- Joins two nickel-plated zinc shell halves electrically along a side seam, so that a 10 GHz circuit inside does not radiate through it.
- Sits in a straight groove in the lower half: 0.65 mm wide at the top with 2° of draft, 0.35 deep, 25.9 long.
- The upper half closes flat on the groove's outer rim and covers most of the groove's width; at one end it may stand up to 0.08 off.
- No motion after assembly; 0 to 70 °C.
- Two per module: 400,000 a year.

The seam is close to one wavelength long at 10 GHz, so it needs contact along its whole run and not just at the screws. A round cord of silicone filled with nickel-graphite does that, and can be extruded and cut with no mould.

At Ø0.5 it is squeezed 0.15, or 30%. Where the halves stand 0.08 apart, 0.07 remains, or 14%: still in contact, but the weak end.

Rubber changes shape but not volume. The cord's 0.196 mm² fills 88% of the groove's 0.223 mm². A Ø0.6 cord, at 0.283 mm², would overfill it. The length of 25.5 leaves 0.2 free at each end. Conductive silicone adhesive holds it while the shell is closed.

CAD program (CadQuery, mm):

```python
"""Seam gasket."""

import cadquery as cq

GASKET_D = 0.5
GASKET_L = 25.5

result = (
    cq.Workplane("XZ", origin=(0, GASKET_L, 0))
    .circle(GASKET_D / 2)
    .extrude(GASKET_L)
)
```
